The lower half of a drone's slide-in battery case holds four pouch cells, each 96 x 39.4 x 8 mm and 73 g, stacked flat. Measure forward from the case's rear end at its mid-height, and up from its underside. The cells lie from 2.7 to 98.7 mm, with their tabs to the rear. The case slides forward on rails, between guides 44.2 mm apart at the case's mid-height, and stops within 106.8 mm at a plug with six blades across 16 mm. The blades lie 4 mm up and reach 4.5 mm into the case, where a socket 20 mm wide and 4.4 mm long, from 100.35 to 104.7 mm, receives them. A lid is welded on 18.55 mm up. A rear cap with the pack's circuit board is welded on behind, and leads 18 mm wide pass to it at the level of the joint. Copper straps run along the cells' left side to the socket, and a thin lead along the right. Nothing may press on the cells, even when the plug is pushed home; 20,000 a year.

Room is tight, so the wall is only 1 mm, in PC-ABS, which is tough, moulds thin and welds well to a lid of its own kind. The tray is 106 mm long and 43.6 mm wide, 0.3 mm a side inside the guides at its rim. Inside, the cells keep about 1 mm on each side for straps and soft pads.

Plugging in pushes the socket rearward, toward the cells. A partition 1.4 mm thick stands between them and takes that push. It is 32 mm wide, less than the tray, so straps and lead pass round its ends.

The front wall has a window of 18.6 x 3.6 mm for the blades, formed by a slide. The lower front edge is bevelled by 1.4 mm, so the pack finds its bay. At the rear a notch in the rim, half of the leads' opening, lets them out. The sides have 0.6 degrees of draft, which costs little width.

The lid is welded on by ultrasound, which needs a bead to melt: a flat rim would spread the heat over its whole 1 mm, and the weld would be weak and patchy. So a pointed bead runs along the rim's middle, 0.3 mm high, 0.5 mm wide at its foot and 0.05 mm at its tip, and stops at the notch. The lid's rim stays flat. The bead's section is 0.3 x (0.5 + 0.05) / 2 = 0.083 mm², which over the 1 mm rim makes a film of at most 0.083 mm, so the lid comes down to within 0.1 mm of its place.

The model, in FreeCAD:

```python
"""Battery tray, drawn in its place in the drone: x forward, y left, z up. The brief's datum lies at (-42, 0, 41.5)."""

import math
import FreeCAD as App
import Part
from FreeCAD import Vector

LEAST = 0.6
PACK, PACK_WALL = (-42, 64, 21.8, 41.5, 78.6), 1  # from x, to x, half width, bottom, top
PACK_MIDDLE = (PACK[3] + PACK[4]) / 2
PACK_PARTITION, PACK_NOSE = (56.9, 58.3, -16, 16), 1.6  # the straps pass beside the partition; the nose's chamfer finds the bay
PACK_CORNER = 2.5
WELD_BEAD = (0.3, 0.5, 0.05)  # high, wide at its foot and at its tip
PLUG = (9, 45.5)


def tan(angle):
    return math.tan(math.radians(angle))


def block(x0, x1, y0, y1, z0, z1):
    return Part.makeBox(x1 - x0, y1 - y0, z1 - z0, Vector(x0, y0, z0))


def ruled(*wires):
    return Part.makeLoft(list(wires), True, True)


def oblong(u0, u1, v0, v1, z):
    return Part.makePolygon([Vector(u, v, z) for u, v in ((u0, v0), (u1, v0), (u1, v1), (u0, v1), (u0, v0))])


def pack_outline(d, z):
    """The case's rounded outline at the height z, d smaller all round."""
    x0, x1, half = PACK[:3]
    left, right, side = x0 + PACK_CORNER, x1 - PACK_CORNER, half - PACK_CORNER
    r = PACK_CORNER - d
    arcs = []
    for x, y, start in ((right, side, 0), (left, side, 90), (left, -side, 180), (right, -side, 270)):
        angles = [math.radians(start + turn) for turn in (0, 45, 90)]
        arcs.append(Part.Arc(*[Vector(x + r * math.cos(a), y + r * math.sin(a), z) for a in angles]))
    edges = []
    for arc, following in zip(arcs, arcs[1:] + arcs[:1]):
        edges += [arc.toShape(), Part.LineSegment(arc.EndPoint, following.StartPoint).toShape()]
    return Part.Wire(edges)


def pack_half(wall=0):
    """The lower half of the battery's case, or the room in it."""
    x1, low = PACK[1], PACK[3]
    height = PACK_MIDDLE - low - wall
    body = ruled(pack_outline(wall + height * tan(LEAST), low + wall), pack_outline(wall, PACK_MIDDLE))
    nose = block(-10, 10, -30, 30, -wall, 9)
    nose.Placement = App.Placement(Vector(x1 - PACK_NOSE, 0, low), App.Rotation(Vector(0, 1, 0), 135))
    return body.cut(nose)


def pack_partition():
    x0, x1, y0, y1 = PACK_PARTITION
    top = PACK_MIDDLE - 1
    d = (top - PACK[3]) * tan(LEAST)
    wall = ruled(oblong(x0, x1, y0, y1, PACK[3]), oblong(x0 + d, x1 - d, y0 + d, y1 - d, top))
    return wall.common(pack_half(PACK_WALL / 2))


def weld_bead():
    """Pointed, along the middle of the tray's rim: it melts as the lid is welded on."""
    high, foot, tip = WELD_BEAD

    def outline(wide, z):
        """The bead's outer edge where it is -wide, its inner edge where it is wide."""
        return pack_outline((PACK_WALL + wide) / 2, PACK_MIDDLE + z)
    # The flat at the tip keeps the two flanks apart
    return ruled(outline(-foot, 0), outline(-tip, high)).cut(ruled(outline(foot, 0), outline(tip, high)))


def socket_window():
    return block(PACK[1] - 3, PACK[1] + 12, -PLUG[0] - 0.3, PLUG[0] + 0.3, PLUG[1] - 1.8, PLUG[1] + 1.8)


def pack_notch():
    """The cells' leads pass here to the board in the cap."""
    return block(PACK[0] - 2, PACK[0] + 2, -9, 9, PACK_MIDDLE - 2.5, PACK_MIDDLE + 2.5)


case = pack_half().cut(pack_half(PACK_WALL))
case = case.cut(socket_window())
# The partition takes the plug's push off the cells
case = case.fuse(pack_partition()).removeSplitter()
case = case.fuse(weld_bead()).removeSplitter()
case = case.cut(pack_notch())

result = case.removeSplitter()
Part.show(result)
```
